Please design the column that carries the robot's arm and rises through the deck flange. Heights are from its lower end.

The foot below has a spigot of 84.96, 14 long, and a shoulder that the lower end stands on. The shoulder housing on top has a spigot of the same diameter, 23 long, and its collar rests at 436.5. Both spigots have six radial M3 threads, at 30° and every 60° on, at heights 7.0 and 422.5. The joints must close without play.

The shoulder motor hangs inside, with a flange of 83. A coil of cables below it opens to 79. Outside, the column slides through a 94 mm hole, and the gap there is the only barrier against dust, so keep it between 1 and 2 mm at full length.

It sees 8 N m of overturning and 23 N m of torque. Its bending may cost 0.05 mm at 365 mm from the axis. 150 a year, clean room.

The motor's 83 mm flange and the 94 mm hole leave a narrow band for the wall. I take 91 outside, for a gap of 1.5, and 84 inside.

That 3.5 mm wall is stiff enough in aluminium. I = π/64 × (91⁴ - 84⁴) = 922,000 mm⁴, so 8 N m tilts the top by 8,000 × 436.5 / (69,000 × 922,000) = 0.000055 rad, or 0.02 mm at 365 mm.

Drawn tube is turned over its length, to keep the gap even. Both ends are faced and bored to 85 for the spigots. The bores are 15 and 24 deep, 1 mm more than the spigots, so the faced ends carry the joint.

Countersunk M3 screws keep the outside smooth. Their countersinks lie 0.1 mm nearer the middle than the threads, so tightening them draws foot and housing onto the end faces. Each screw takes 23 / 0.0425 / 6 = 90 N at peak torque.

The model, in CadQuery:

```python
"""Column. Foot and shoulder housing bear on its two faced ends; both bores are deeper than their spigots."""

import math
import cadquery as cq


def both(half, about=0):
    return (about - half, about + half)


CLEAR = {2.5: 2.9, 3: 3.4, 4: 4.5, 5: 5.5, 6: 6.6}
SINK = 2.24  # head of ISO 10642, in diameters
EDGE = 0.3  # lead-in on turned edges
COLUMN_D = 91
SHELF_Z = 82
SHELF_T = 31
SHELF_TOP = SHELF_Z + SHELF_T
FOOT_H = 10.5
FOOT_SPIGOT = 14
COLUMN_Z, COLUMN_TOP, COLUMN_BORE, COLUMN_SEAT = SHELF_TOP + FOOT_H, 560, 84, 85  # with the lift down, its top lies inside the flange
COLUMN_SCREW_Z, COLUMN_SCREW_ANGLES = (130.5, 546), range(30, 360, 60)
COLUMN_DRAW = 0.1  # the countersinks lie so much nearer the column's middle than the threads, and draw foot and housing onto its ends
SHOULDER_Z = 537


def radial(angles, r, z):
    """Planes on a cylinder, looking outward."""
    planes = []
    for a in angles:
        x, y = math.cos(math.radians(a)), math.sin(math.radians(a))
        planes.append(cq.Plane(origin=(r * x, r * y, z), xDir=(0, 0, 1), normal=(x, y, 0)))
    return planes


def countersunk(body, planes, m, through):
    """Drilled holes with a 90 degree countersink."""
    for plane in planes:
        start = cq.Workplane(plane).workplane(offset=0.5)  # the tool starts clear of a curved face
        body = body.copyWorkplane(start).cskHole(CLEAR[m], SINK * m + 1, 90, depth=through + 0.5)
    return body


top, seat = COLUMN_TOP - COLUMN_Z, SHOULDER_Z - 1 - COLUMN_Z
column = (
    cq.Workplane("XZ")
    .polyline([
        (COLUMN_SEAT / 2, 0), (COLUMN_D / 2, 0), (COLUMN_D / 2, top), (COLUMN_SEAT / 2, top),
        (COLUMN_SEAT / 2, seat), (COLUMN_BORE / 2, seat),
        (COLUMN_BORE / 2, FOOT_SPIGOT + 1), (COLUMN_SEAT / 2, FOOT_SPIGOT + 1),
    ])
    .close()
    .revolve(360, (0, 0), (0, 1))
    .faces("<Z or >Z").edges("%CIRCLE").chamfer(EDGE)
)
for z, draw in zip(COLUMN_SCREW_Z, both(COLUMN_DRAW)):
    column = countersunk(column, radial(COLUMN_SCREW_ANGLES, COLUMN_D / 2, z - draw - COLUMN_Z), 3, 4)

result = column
```
